Every rotor motor of a spraying drone needs a stationary core that holds its winding and its bearings. Heights are from the mount's flat top, where four M4 screws come up from below on a 62 mm circle. Two 12 x 28 x 8 mm ball bearings sit in it, the lower flush with that face and the upper ending at 24 mm. The stator, 72 mm bore and 15 mm high, sits from 10 to 25 mm and is bonded on. Above, the rotating bell leaves room up to 27 mm, except within 9.5 mm of the axis, where its hub comes down to the upper bearing. The rotor pulls upward with 132 N and the stator's reaction reaches 6.3 N·m. Rain and spray fall in through openings in the bell and must not collect, nor reach the electronics under the mount. 60,000 are needed each year.

A ring, a tower and a floor in one piece, 60,000 times a year, is a die casting in A380. Only the seats, the foot and the holes are machined.

- **Bearings:** one straight bore of 27.983 mm keeps both in line. Thrust pushes the upper one against a 1.5 mm lip at the top of the tower: 132 N over about 130 mm² of shear is 1 MPa.
- **Stator:** a turned seat of 71.96 mm with a ledge at 10 mm. The bond carries 6.3 N·m at under 0.1 MPa.
- **Water:** the M4 holes are blind, with nearly 2 mm of metal over their ends, so no thread leads water below. Four ribs divide the floor into pockets, and each has a 5 mm drain through the outer wall, level with the floor.

Walls taper about 2° so that the casting leaves its die.

The model, in CadQuery:

```python
"""Motor base."""

import math
import cadquery as cq

MOTOR_SCREW_R = 31
DIAGONALS = (45, 135, 225, 315)
STATOR_BORE = 72
STATOR_Z = 10
STATOR_H = 15
BEARING = (12, 28, 8)                   # 6001 with C3 play
BEARING_SPAN, TOWER_H = 24, 25.5
BEARING_SEAT = 27.983
Z = cq.Vector(0, 0, 1)
PITCH = {3: 0.5, 4: 0.7, 5: 0.8, 6: 1}


def tan(angle):
    return math.tan(math.radians(angle))


def polar(r, angle, z=0):
    return cq.Vector(r * math.cos(math.radians(angle)), r * math.sin(math.radians(angle)), z)


def post(at, d, length, draft):
    """A round boss that starts at d and narrows by its draft."""
    return cq.Solid.makeCone(d / 2, d / 2 - length * tan(draft), length, at, Z)


def turned(profile):
    return cq.Workplane("XZ").polyline(profile).close().revolve(360, (0, 0, 0), (0, 1, 0))


def rib(r0, r1, angle, z0, z1, root, draft):
    """A radial rib from r0 to r1 that narrows all round toward z1."""
    inset = (z1 - z0) * tan(draft)
    return (
        cq.Workplane("XY", origin=((r0 + r1) / 2, 0, z0))
        .rect(r1 - r0, root)
        .workplane(offset=z1 - z0)
        .rect(r1 - r0 - 2 * inset, root - 2 * inset)
        .loft(ruled=True)
        .rotate((0, 0, 0), (0, 0, 1), angle)
    )


def drill(at, along, d, depth, tap=0):
    """A drilled hole with its point; a thread is plain at its major diameter, tap deep."""
    core = d - PITCH[d] if tap else d
    thread = [(d / 2, tap), (core / 2, tap)] if tap else []
    cutter = turned([(0, 0), (d / 2, 0), *thread, (core / 2, depth), (0, depth + 0.3 * core)])
    return cutter.val().moved(cq.Location(cq.Plane(origin=at, normal=along)))


BASE_R, CAST_STOCK = 37, 0.5
BASE_BOSS_H = 12.5                      # the screws' holes stay blind, so that no water gets through them to the electronics below; a web ties each boss to the wall
DRAIN_D, DRAIN_Z, DRAIN_TURN = 5, 4.8, 25  # out of each pocket between the ribs, level with its floor, beside the boss
BASE_BORES = [*(drill(polar(MOTOR_SCREW_R, a), Z, 4, 11.6, 9.5) for a in DIAGONALS),
              *(drill(polar(BASE_R, a + DRAIN_TURN, DRAIN_Z), -polar(1, a + DRAIN_TURN), DRAIN_D, 5) for a in DIAGONALS)]
BASE_INSIDE = [(BEARING[1] / 2 + 0.5, 0), (BEARING_SEAT / 2, 0.5), (BEARING_SEAT / 2, BEARING_SPAN), (12, BEARING_SPAN), (12, TOWER_H + 1)]
STATOR_SEAT = [(STATOR_BORE / 2 - 0.52, STATOR_Z + STATOR_H), (STATOR_BORE / 2 - 0.02, STATOR_Z + STATOR_H - 0.5), (STATOR_BORE / 2 - 0.02, STATOR_Z)]


def base_casting():
    top = STATOR_Z + STATOR_H
    base = turned([(13.7, -CAST_STOCK), (BASE_R + 0.6, -CAST_STOCK), (BASE_R + 0.3, STATOR_Z + CAST_STOCK), (36.7, STATOR_Z + CAST_STOCK), (36.3, top), (34.4, top), (33.7, 3.5), (32.7, 2.5), (18.4, 2.5), (17.4, 3.5),
                   (16.6, TOWER_H), (11.5, TOWER_H), (11.6, BEARING_SPAN - CAST_STOCK), (13.1, BEARING_SPAN - CAST_STOCK)])
    for angle in DIAGONALS:
        base = (
            base.union(post(polar(MOTOR_SCREW_R, angle, 2), 8, BASE_BOSS_H, draft=2))
            .union(rib(MOTOR_SCREW_R, 35, angle, 2, 2 + BASE_BOSS_H, 7, 2))
            .union(rib(16, 35, angle + 45, 2, 18, 2.6, 2))
        )
    return base


base = (
    base_casting()
    .cut(turned([(0, -1), (40, -1), (40, 0), *BASE_INSIDE, (0, TOWER_H + 1)]))
    .cut(turned([*STATOR_SEAT, (BASE_R, STATOR_Z), (BASE_R, 0), (40, 0), (40, STATOR_Z + STATOR_H)]))
)
for bore in BASE_BORES:
    base = base.cut(bore)

result = base
```
